This is the hard inner part of a fingertip for a robotic hand's index and ring fingers.

From the joint's pivot, y points to the hand's back and z along the finger. The finished tip ends at z = 44.5 and should look like a slightly bent finger. A 5 mm bush passes through the pivot, 8 mm long. Two aluminium plates, 1.2 mm thick, carry that bush and a 2 mm pin at (-7.2, 5); they must be bonded to this part, 8 mm over their outsides. A link 2 mm thick swings on the pin. The cheeks beside the joint are 8.3 mm apart, in a shell with a 9 mm window, and the tip folds 103 degrees into it. A soft rubber pad is to cover the front from z = 17.5 and the end. The worst push on the pad is 28 N. 300 a year.

The shape is all curves, with a slot, recesses and a rib, and only 300 are needed, so I sinter it in PA12 and paint the faces that show.

The body is about 15 mm wide, but has to fold into a 9 mm window. Near the joint I scallop both sides down to a tongue 8 mm wide. The two plates lie in recesses 1.2 mm deep, flush with it, with 0.15 mm for glue round their edges. They take the loads of pivot and pin; the plates alone should locate bush and pin. The core's own holes are drawn only 0.15 mm larger than these, and sintering can err by 0.2 mm or more, so both are drilled out, to 5.5 and 2.5 mm, before the plates are glued in. A slot 2.4 mm wide lets the link swing.

Glue on a flat face would be all that held the pad, so a rib 3.6 mm wide and 8.5 mm long stands out into the rubber. It tapers slightly toward its end.

The model, in CadQuery:

```python
"""Medium tip core."""

import math
import cadquery as cq

TIP_L = {"Short": 40.5, "Medium": 44.5, "Long": 51}
PIVOT, LINK_PIN = (3.5, 45), (-3.7, 50)  # middle joint, and the link's pin in the tip
CRANK = (LINK_PIN[0] - PIVOT[0], LINK_PIN[1] - PIVOT[1])
LINK_TONGUE_W = 2
PIN_D = 2
TONGUE_W, TIP_PLATE_T, BUSH_D = 8, 1.2, 5
PAD_FROM = 17.5
PAD_RIB_W = 3.6


def tip_rows(length):
    """A fingertip from its pivot: straight at first, then with a fixed bend toward the palm."""
    rows = [(-6, 7.2, -11.8, 5.3, 3.4), (5, 7.3, -11.8, 5.3, 3.4), (length * 0.38, 7.3, -12.2, 4.4, 2.8), (length - 19, 7.4, -14.3, 2.5, 2.6),
            (length - 12, 7.1, -15.8, -1.6, 2.5), (length - 6.3, 6.2, -15.2, -4.2, 2.3), (length - 2.8, 4.6, -13.2, -5.6, 2.2),
            (length - 0.6, 2.5, -11, -7, 2), (length, 0.8, -9.6, -8.2, 2)]
    return [(z, -half, half, y0, y1, n, n) for z, half, y0, y1, n in rows]


def polar(r, angle):
    return r * math.cos(math.radians(angle)), r * math.sin(math.radians(angle))


def outline(*corners):
    """A polygon; a corner (u, v, r) is rounded with the radius r."""
    wire = cq.Wire.makePolygon([cq.Vector(c[0], c[1], 0) for c in corners], close=True)
    for c in corners:
        if len(c) == 3:
            spot = cq.Vector(c[0], c[1], 0)
            corner = min(wire.Vertices(), key=lambda v: (v.Center() - spot).Length)
            wire = wire.fillet2D(c[2], [corner])
    return wire


def lever(a, ra, b, rb):
    """Two circles and the tangents between them."""
    way = math.degrees(math.atan2(b[1] - a[1], b[0] - a[0]))
    lean = math.degrees(math.acos((ra - rb) / math.dist(a, b)))

    def on(c, r, angle):
        u, v = polar(r, angle)
        return c[0] + u, c[1] + v

    return (
        cq.Workplane("XY")
        .moveTo(*on(a, ra, way + lean))
        .threePointArc(on(a, ra, way + 180), on(a, ra, way - lean))
        .lineTo(*on(b, rb, way - lean))
        .threePointArc(on(b, rb, way), on(b, rb, way + lean))
        .close()
        .val()
    )


def prism(start, end, *wires):
    """The joined (y, z) outlines drawn out along x from start to end."""
    sketch = cq.Sketch()
    for wire in wires:
        sketch = sketch.face(wire)
    return cq.Workplane("YZ", origin=(start, 0, 0)).placeSketch(sketch.clean()).extrude(end - start)


def even(rows, count):
    """Rows at even steps, on curves that pass through the given ones and never overshoot them."""
    steps = [math.hypot(b[0] - a[0], max(abs(v - u) for u, v in zip(a[1:5], b[1:5]))) for a, b in zip(rows, rows[1:])]
    rates = [[(v - u) / h for u, v in zip(a, b)] for a, b, h in zip(rows, rows[1:], steps)]
    slopes = [rates[0], *([2 * p * q / (p + q) if p * q > 0 else 0 for p, q in zip(a, b)] for a, b in zip(rates, rates[1:])), rates[-1]]
    out = []
    for i in range(count):
        s, k = i * sum(steps) / (count - 1), 0
        while k < len(steps) - 1 and s > steps[k]:
            s, k = s - steps[k], k + 1
        t, h = s / steps[k], steps[k]
        out.append([(1 + 2 * t) * (1 - t) ** 2 * a + t * (1 - t) ** 2 * h * p + t * t * (3 - 2 * t) * b + t * t * (t - 1) * h * q
                    for a, b, p, q in zip(rows[k], rows[k + 1], slopes[k], slopes[k + 1])])
    return out


def section(row, count):
    """A closed superelliptic spline."""
    z, x0, x1, y0, y1, n0, n1 = row
    fine = []
    for k in range(721):
        c, s = polar(1, 45 + k / 2)
        n = n1 if s > 0 else n0
        r = (abs(c) ** n + abs(s) ** n) ** (-1 / n)
        fine.append(cq.Vector((x0 + x1) / 2 + (x1 - x0) / 2 * c * r, (y0 + y1) / 2 + (y1 - y0) / 2 * s * r, z))
    run = [0]
    for a, b in zip(fine, fine[1:]):
        run.append(run[-1] + (b - a).Length)
    points, i = [], 0
    for k in range(count):
        s = run[-1] * k / count
        while run[i + 1] <= s:
            i += 1
        points.append(fine[i] + (fine[i + 1] - fine[i]) * ((s - run[i]) / (run[i + 1] - run[i])))
    return cq.Wire.assembleEdges([cq.Edge.makeSpline(points, periodic=True, parameters=list(range(count + 1)))])


def skin(rows, levels, count):
    return cq.Solid.makeLoft([section(row, count) for row in even(rows, levels)])


def tip_plate(start, end, play=0):
    return prism(
        start,
        end,
        lever((0, 0), 3.4 + play, CRANK, 3.1 + play),
        outline((CRANK[0] - 3.1 - play, CRANK[1]), (0, 0), (2.2 + play, 2.4 + play), (0.6 + play, 4.4 + play),
                (CRANK[0] - 3.1 - play, 9.4 + 1.5 * play, 0.6)),
    )


def pad_zone(length):
    """The part of a fingertip that is rubber: its front and its end."""
    return prism(-10, 10, outline((-22, PAD_FROM), (-5.2, PAD_FROM, 4), (-5.7, length - 12.5, 3), (9, length - 6), (9, length + 5), (-22, length + 5)))


def pad_rib(length, back=-4):
    """The core's rib inside the pad."""
    low, high, draft = PAD_FROM + 4, length - 14.5, 0.25
    root = cq.Sketch().rect(PAD_RIB_W, high - low).vertices().fillet(0.8).reset()
    end = cq.Sketch().rect(PAD_RIB_W - 2 * draft, high - low - 2 * draft).vertices().fillet(0.8).reset()
    return (
        cq.Workplane("XZ", origin=(0, back, (low + high) / 2))
        .placeSketch(root, end.moved(cq.Location(cq.Vector(0, 0, back + 9.5))))
        .loft(ruled=True)
    )


length = TIP_L["Medium"]

tongue = prism(
    -12,
    12,
    lever((0, 0), 4.4, CRANK, 4.1),
    outline((4.36, -0.6), (6.4, 8), (9, 60), (-22, 60), (-22, 16), (-13.5, 14.5), (CRANK[0] - 4.06, CRANK[1] - 0.6)),
)
scallop = (
    cq.Workplane("XY")
    .moveTo(-15, 11.4)
    .threePointArc((-5.5, 11.9), (6.5, 3.2))
    .lineTo(9, -9)
    .lineTo(-15, -9)
    .close()
    .val()
)

core = (
    cq.Workplane(obj=skin(tip_rows(length), 20, 16))
    .intersect(tongue)
    .cut(pad_zone(length))
    .union(pad_rib(length))
)
for way in (-1, 1):
    core = core.cut(prism(*sorted((way * TONGUE_W / 2, way * 10)), scallop))
    core = core.cut(tip_plate(*sorted((way * (TONGUE_W / 2 - TIP_PLATE_T), way * 5)), 0.15))

slot = outline((-4.1, -7), (-4.1, 7.7, 2.4), (-15, 9.6), (-15, -7))
core = core.cut(prism(-LINK_TONGUE_W / 2 - 0.2, LINK_TONGUE_W / 2 + 0.2, slot))
core = core.cut(cq.Workplane("YZ").circle((BUSH_D + 0.15) / 2).extrude(5, both=True))
core = core.cut(cq.Workplane("YZ").center(*CRANK).circle((PIN_D + 0.15) / 2).extrude(5, both=True))

result = core
```
